- Needed: the innermost layer of a transformer coil. The coil is wound on it, then lowered over a core limb. Three go into each transformer, 900 a year.
- The limb is a stepped oblong, 140 mm wide and 206 mm deep. Its corners lie up to 72 mm from two centres, 34 mm in front of and behind its axis.
- Wedges 3 mm thick and 24 mm wide are driven between limb and tube in the middle of all four sides. In a short circuit the foil presses inward, and the tube passes that force to them.
- Outside lie 4 mm duct strips and a copper bar, then the low-voltage foil: 430 mm high with its paper, up to 231 V to the earthed limb.
- The limb carries flux that induces 8.25 V in any closed turn.
- End rings press the coil from both ends. They stand 450 mm apart.
- Each millimetre outward widens the whole coil by 2 mm.
- It lives in mineral oil, beside foil that averages up to about 104 °C.

A closed metal tube would be a shorted turn at 8.25 V, so this one is insulation: resin-dotted paper, wound on a mandrel and cured. That makes it stiff enough to wind a coil on.

The bore follows the limb and its wedges. It is 146 mm wide, which leaves exactly the wedges' 3 mm on each flat side. Round ends of 73 mm radius make it 214 mm deep, and the limb's stepped corners clear them by about 1 mm. A round tube would have to clear the limb's depth of 206 mm in both directions and would widen the coil.

The wall is 2 mm, so the outside measures 150 x 218 mm. I keep it thin because all the windings lie outside it.

At 450 mm the tube fills the space between the end rings. It also stands 10 mm past the foil's insulation at each end, which lengthens the path from foil to limb.

The part in CadQuery (millimetres):

```python
"""Core tube."""

import cadquery as cq

COIL_STRAIGHT = 68
COIL_H = 450
TUBE_R = (73, 75)

inner, outer = TUBE_R

result = (
    cq.Workplane("XY")
    .slot2D(COIL_STRAIGHT + 2 * outer, 2 * outer, 90)
    .slot2D(COIL_STRAIGHT + 2 * inner, 2 * inner, 90)
    .extrude(COIL_H / 2, both=True)
)
```
